Where a drone's folding arm meets its hub, the leads flex every time the arm is folded. Design the piece that holds them still inside the arm's tube, so that the flexing stays in the hub and no pull reaches the speed controller.

The tube has a 20 mm bore. At its inner end a lip narrows the opening to 17.5 mm; your piece goes in through it from the hub and sits just behind it. A 3 mm pin crosses the tube on its axis, 16 mm further in than the lip.

Four leads pass side by side in one row, centred 5.4 mm below the axis: two of 3.5 mm diameter at 3.6 mm either side of the middle, and two of 1.3 mm between them, laced to the thick ones. Their plugs are already fitted, so they cannot be threaded through a closed hole. Pull is by hand only. Quantity: 1,800 a year.

The piece has to go round leads that already carry plugs, squeeze them, and stay in a plain bore. A slit rubber disc does all three. It is flat, so I cut it by laser from 3 mm EPDM sheet and need no mould.

The disc is 20.4 mm across, 0.4 over the bore, so it holds itself in the tube, and the 17.5 mm lip keeps it from being pulled out. It is squeezed through the lip edge first, and springs flat behind it. The row of leads measures 10.7 x 3.5 mm; the slot is 10.6 x 3.2, so the rubber nips the two thick leads. The slot lies 5.4 mm off centre, which takes the leads about 2 mm clear of the cross pin. A 0.6 mm slit runs from the slot to the nearer edge. It opens by hand to let the leads in, and the bore closes it again.

The nip alone doesn't keep a pull from the speed controller. Leads and bore squeeze the rubber by about 0.7 mm; at 4 MPa it then presses each side of a thick lead with 2 to 4 N. With a friction of 0.8 the four sides hold 6 to 13 N, and a tug by hand is easily 30 N. A cable tie behind the disc wouldn't cure that: 30 N in the middle of a plain 3 mm disc of this rubber, resting on the lip, bows it by some 9 mm. Off centre it bows less, but slot and slit weaken it, and the lip has only 1.25 mm of its rim, so it can fold and slip out as it went in.

So the cross pin takes the pull. A flat lacing cord, 2 mm wide, is wound three times round all four leads and knotted tight, between disc and pin, with a short loop left in it. The pin is driven through the loop before the disc goes in, and the loop is drawn taut toward the hub, with a little slack in the leads beyond the knot. The three turns take 6 of the 11.5 mm between disc and pin. Drawn to 10 N, they press on the leads with 3 x 2π x 10 = 188 N in all; at a friction of only 0.3 that holds 57 N, nearly twice the tug.

The model, in build123d, is of the disc; the cord is cut from the reel and tied at assembly:

```python
"""Lead grip. A slit rubber disc, put round the leads and pushed into the tube behind its lip. The slit is toward -x, which is down; the face at z = 0 lies against the lip. A lacing cord, tied round the leads behind the disc and looped over the cross pin, takes the pull."""

from build123d import *

GRIP_D, GRIP_T, GRIP_SLOT, GRIP_SLIT, LEAD_DROP = 20.4, 3, (10.6, 3.2), 0.6, 5.4  # the drop holds the leads below the cross pin

with BuildPart() as p:
    with BuildSketch():
        Circle(GRIP_D / 2)
        with Locations((-LEAD_DROP, 0)):
            SlotOverall(*GRIP_SLOT, rotation=90, mode=Mode.SUBTRACT)
            Rectangle(GRIP_D, GRIP_SLIT, align=(Align.MAX, Align.CENTER), mode=Mode.SUBTRACT)
    extrude(amount=GRIP_T)

result = p.part
```
